A toy walking robot, built by a child from a kit with a 10 mm hole grid, has two of these frames. 100,000 are needed a year.

Datum: lowest front hole, x rearward, y up, in mm.

- Cross-shaped shafts, 7.4 across with arm tips about 1 wide, turn at (30, 0), (70, 0), (70, 40) and (120, 0).
- A rocker's pivot pin sits at (0, 30). Its collar and barbs, 8.2 across, sit about 1.3 deep in the two faces.
- Gearmotor pegs, 7.7 across their gripping ribs, press in at (90, 40) and (110, 40), and a lead clip with the same peg at (60, 40).
- A separate upright, 9.8 thick, closes the rear. Its front face is at x = 124.95, and its 7.6 bores point along x at y = 0 and 40. It must push on and pull off by hand.
- Other models use any grid hole along the edges.
- The frame lies in a layer 10 thick.
- A stalled drive loads a shaft bore with about 15 N.

The shafts and pegs lie on two lines 40 mm apart, with the rocker's pin between them, and the holes run from x = 0 to 120. So the frame is two rails of 13 holes joined by a front post, and open at the rear for the upright.

I mould it in polypropylene, which springs round pegs and lets an unlubricated shaft turn. Each bore is 7.6 mm and true over its middle 5.6 mm. If one arm tip takes the whole load, the pressure is 15 / (1 × 5.6) = 2.7 MPa, which is low for polypropylene. Mouths 8.4 mm wide and 1.2 mm deep take the collars and barbs.

At 9.8 mm thick the frame leaves 0.2 mm in its layer. A solid bar would sink and cool slowly, so pockets from both faces leave a 1.2 mm web and side walls of about 0.8 mm.

A cross-shaped peg, 7.5 mm long, stands on each rail end. Two of its ribs measure 7.7 mm and grip, and the other two measure 7.6 mm, so the upright's hole can go oval and a hand can pull it off.

CAD program (build123d, mm):

```python
"""Side frame."""

import functools
import math
from build123d import *

PITCH = 10
THICK = 9.8  # every kit piece: 0.2 of play from layer to layer
WIDE = 9.9
DRAFT = 1
LAND = 2.8  # what grips is left without draft over this length in each half of the mould
EDGE = 0.25
BORE = 7.6
MOUTH, MOUTH_DEEP, MOUTH_CONE = 8.4, 1.2, 0.4
RING = 10.1  # the wall round each hole
SIDE_WALL = 0.8
POCKET_R, POCKET_WEB, POCKET_DRAFT = 0.35, 1.2, 2
FRAME_LONG, FRAME_HIGH = 13, 5  # holes
FRAME_R, FRAME_END_R = 4, 2
PEG_D, PEG_ARM, PEG_LONG = 7.7, 1.6, 7.5  # two opposite ribs spring the wall of a hole oval, and pull out by a child's hand
PEG_GUIDE = BORE  # across the other two ribs: the wall draws in on them as it goes oval
LEAD_IN = 0.4
TOP_RAIL = (FRAME_HIGH - 1) * PITCH
RAIL_END = (FRAME_LONG - 1) * PITCH + WIDE / 2


def step(point, length, angle):
    return (point[0] + length * math.cos(math.radians(angle)), point[1] + length * math.sin(math.radians(angle)))


def heading(a, b):
    return math.degrees(math.atan2(b[1] - a[1], b[0] - a[0]))


def tapered(outline, start, end, draft=DRAFT):
    """The outline carried from z = start to z = end, narrowing by the draft."""
    with BuildPart() as prism:
        extrude(outline, abs(end - start), dir=(0, 0, 1), taper=draft)
        if end < start:
            mirror(about=Plane.XY, mode=Mode.REPLACE)
    return prism.part.moved(Location((0, 0, start)))


def oblong(x0, x1, y0, y1):
    with BuildSketch() as outline:
        with Locations(((x0 + x1) / 2, (y0 + y1) / 2)):
            Rectangle(abs(x1 - x0), abs(y1 - y0))
    return outline.sketch


def turned(*profile):
    """A body of revolution about Z from (radius, z) points."""
    with BuildPart() as body:
        with BuildSketch(Plane.XZ):
            with BuildLine():
                Polyline(*profile, close=True)
            make_face()
        revolve(axis=Axis.Z)
    return body.part


def cross(along_x, along_y, arm):
    """Four arms whose tips lie on one diameter along X and on another along Y."""
    with BuildSketch() as outline:
        for diameter, angle in ((along_x, 0), (along_y, 90)):
            with BuildSketch():
                Rectangle(diameter + 1, arm, rotation=angle)
                Circle(diameter / 2, mode=Mode.INTERSECT)
        fillet(outline.vertices(), arm / 4)
    return outline.sketch


@functools.cache
def peg(length=PEG_LONG, diameter=PEG_D, guide=PEG_GUIDE, arm=PEG_ARM):
    """A cross peg from z = 0 up, with a lead-in at its tip."""
    with BuildPart() as body:
        extrude(cross(guide, diameter, arm), length)
        add(turned((diameter / 2 - LEAD_IN, length), (diameter / 2 + LEAD_IN, length - 2 * LEAD_IN), (diameter / 2 + LEAD_IN, length)), mode=Mode.SUBTRACT)
    return body.part


def hole_mouth(face, bore=BORE):
    """(radius, z) from the bore out to the face at that z."""
    way = math.copysign(1, face)
    return [(bore / 2 + 0.05, face - way * (MOUTH_DEEP + MOUTH_CONE)), (MOUTH / 2, face - way * MOUTH_DEEP), (MOUTH / 2 + 0.03, face), (0, face)]


@functools.cache
def kit_hole():
    """The kit's hole: a bore with a wider mouth at each face, for the collars and barbs of the pins."""
    return turned(*hole_mouth(-THICK / 2)[::-1], (BORE / 2, -LAND), (BORE / 2, LAND), *hole_mouth(THICK / 2))


@functools.cache
def beam_pocket():
    """The three-cornered pocket between two holes and the side wall."""
    with BuildSketch() as outline:
        Rectangle(PITCH - 2, WIDE / 2 - SIDE_WALL, align=(Align.CENTER, Align.MIN))
        with GridLocations(PITCH, 0, 2, 1):
            Circle(RING / 2, mode=Mode.SUBTRACT)
        fillet(outline.vertices(), POCKET_R)
    return tapered(outline.sketch, THICK / 2, POCKET_WEB / 2, POCKET_DRAFT)


def pierced(half, holes):
    """A beam from the upper half of its blank: pockets between neighbouring holes, both halves, then the holes."""
    pairs = [(a, b) for a in holes for b in holes if math.isclose(math.dist(a, b), PITCH)]
    with BuildPart() as beam:
        add(half)
        with Locations(*[Location(step(a, PITCH / 2, heading(a, b)), heading(a, b)) for a, b in pairs]):
            add(beam_pocket(), mode=Mode.SUBTRACT)
        mirror(about=Plane.XY)
        with Locations(*holes):
            add(kit_hole(), mode=Mode.SUBTRACT)
    return beam.part


holes = [(k * PITCH, y) for y in (0, TOP_RAIL) for k in range(FRAME_LONG)] + [(0, k * PITCH) for k in range(1, FRAME_HIGH - 1)]
with BuildSketch() as outline:
    add(oblong(-WIDE / 2, RAIL_END, -WIDE / 2, TOP_RAIL + WIDE / 2))
    fillet(outline.vertices().group_by(Axis.X)[0], FRAME_R)
    add(oblong(WIDE / 2, RAIL_END, WIDE / 2, TOP_RAIL - WIDE / 2), mode=Mode.SUBTRACT)
    fillet(outline.vertices().group_by(Axis.X)[-1], FRAME_END_R)
    fillet(outline.vertices().filter_by_position(Axis.X, WIDE / 2 - 0.1, WIDE / 2 + 0.1), 2 * EDGE)
with BuildPart() as half:
    extrude(outline.sketch, THICK / 2, taper=DRAFT)
    fillet(half.edges().group_by(Axis.Z)[-1], EDGE)
with BuildPart() as frame:
    add(pierced(half.part, holes))
    with Locations(*[Location((RAIL_END - 0.3, y, 0), (0, 90, 0)) for y in (0, TOP_RAIL)]):
        add(peg(PEG_LONG + 0.3))  # pegs for the rear upright

result = frame.part
```
